An indoor robot has a drum-shaped base of 250 mm outside radius, and this part closes its rear half from 22 mm above the floor up to a cap that starts at 270 mm; the front half meets it on the plane through the drum's axis, and round decks of 244 mm radius stand inside from 69 mm up. With heights from the floor and angles from straight behind, it must take a 270 x 120 mm battery hatch with 9 mm corners at 133 mm and a 54 x 26 mm round-ended sensor window at 252 mm. At 42° toward the robot's right it takes two 22 mm panel switches at 217 and 168 mm and a 16 mm socket at 130 mm, and air must pass above the upper deck at 239 mm. Eight lugs 20 mm wide, bonded to its inside, hold it to the decks: at 25° and 62° to either side under the lowest deck, and at 27° and 72° above the upper one, from 240 to 266 mm. It sees knocks and handling but no structural load, and 60 a year are needed.

Sixty large, thin half-drums a year suit vacuum forming: one tool, ABS sheet, then paint. Pulled straight back, the half-drum leaves its tool without an undercut, even where the skirt turns in by 14 mm at the bottom. The finished wall is 3 mm, so the inside is at 247 mm and clears the decks by 3.

All openings are routed from just two directions. Hatch, sensor window and vents are cut from straight behind. The two 22.3 mm switch holes and the 16.2 mm socket hole are cut square to the wall at 42°, so that their nuts pull up evenly. Fourteen vents of 4.5 x 22 mm sit in two rows beside the sensor window, above the upper deck. Both rows start 45 mm from the window's middle, so the last vent clears the lug at 27° by 1.8 mm. If they started at 50 mm, the lugs would cover up to 3.2 mm of the outermost vent's width on each side. The window's slot is 0.15 mm larger all round for its glue line. A gap of 0.28 mm is left at both the cap and the front half, shared with the front half at the seam.

CAD program (CadQuery, mm):

```python
"""Rear shell."""

import math
import cadquery as cq

WALL, BOND, SEAM = 3, 0.15, 0.28  # formed ABS, its glue line and the gap between two shells
BASE_R, SKIRT_Z, SKIRT_CHAMFER, SKIRT_EDGE, BAND_TOP = 250, 22, 14, 12, 270
SONAR_Z = 252
SONAR_W = 54
SONAR_H = 26
PANEL_ANGLE, RELEASE_Z, SWITCH_Z, SOCKET_Z, PANEL_HOLE, SOCKET_HOLE = 42, 217, 168, 130, 22.3, 16.2  # beside the hatch: brake release and main switch in IEC 60947 panel holes; GX16 socket
HATCH_Z = 133
HATCH_SIZE = (270, 120)
VENT_XZ, VENT_SIZE = [(s * (45 + 9 * k), SONAR_Z) for s in (1, -1) for k in range(7)], (4.5, 22)  # the rows end short of the upper lugs at 27 degrees
CUT_FROM, CUT_DEPTH = 180, BASE_R + 5 - 180


def facing(angle, r=0, z=0):
    """A frame on an upright wall at `angle`: x across, y up, z outward."""
    c, s = math.cos(math.radians(angle)), math.sin(math.radians(angle))
    return cq.Workplane(cq.Plane(origin=(r * s, -r * c, z), xDir=(c, s, 0), normal=(s, -c, 0)))


def base_form(wall, low, high):
    """Half of the base's drum, `wall` in from its outside."""
    r, knee = BASE_R - wall, SKIRT_Z + SKIRT_CHAMFER + wall * math.tan(math.pi / 8)
    setback = (SKIRT_EDGE - wall) * math.tan(math.pi / 8)
    diagonal = setback / math.sqrt(2)
    return (
        cq.Workplane("XZ")
        .moveTo(0, low)
        .lineTo(r - knee + low, low)
        .lineTo(r - diagonal, knee - diagonal)
        .tangentArcPoint((r, knee + setback), relative=False)
        .lineTo(r, high)
        .lineTo(0, high)
        .close()
        .revolve(180, (0, 0, 0), (0, -1, 0))
    )


def make_rear_shell():
    seam = (
        cq.Workplane("XY")
        .box(4 * BASE_R, 1 + SEAM / 2, BAND_TOP, centered=(True, False, False))
        .translate((0, -SEAM / 2, 0))
    )
    shell = (
        base_form(0, SKIRT_Z, BAND_TOP - SEAM)
        .cut(base_form(WALL, SKIRT_Z - 1, BAND_TOP))
        .cut(seam)
    )

    rear = facing(0, CUT_FROM)
    sonar_window = rear.center(0, SONAR_Z).slot2D(SONAR_W + 2 * BOND, SONAR_H + 2 * BOND).extrude(CUT_DEPTH)
    vents = facing(0, CUT_FROM).pushPoints(VENT_XZ).slot2D(VENT_SIZE[1], VENT_SIZE[0], 90).extrude(CUT_DEPTH)
    hatch = facing(0, CUT_FROM).center(0, HATCH_Z).rect(*HATCH_SIZE).extrude(CUT_DEPTH).edges("|Y").fillet(9)

    switch_holes = (
        facing(PANEL_ANGLE, CUT_FROM)
        .pushPoints([(0, RELEASE_Z), (0, SWITCH_Z)])
        .circle(PANEL_HOLE / 2)
        .extrude(CUT_DEPTH)
    )
    socket_hole = facing(PANEL_ANGLE, CUT_FROM).center(0, SOCKET_Z).circle(SOCKET_HOLE / 2).extrude(CUT_DEPTH)

    return shell.cut(sonar_window).cut(vents).cut(hatch).cut(switch_holes).cut(socket_hole)


result = make_rear_shell()
```
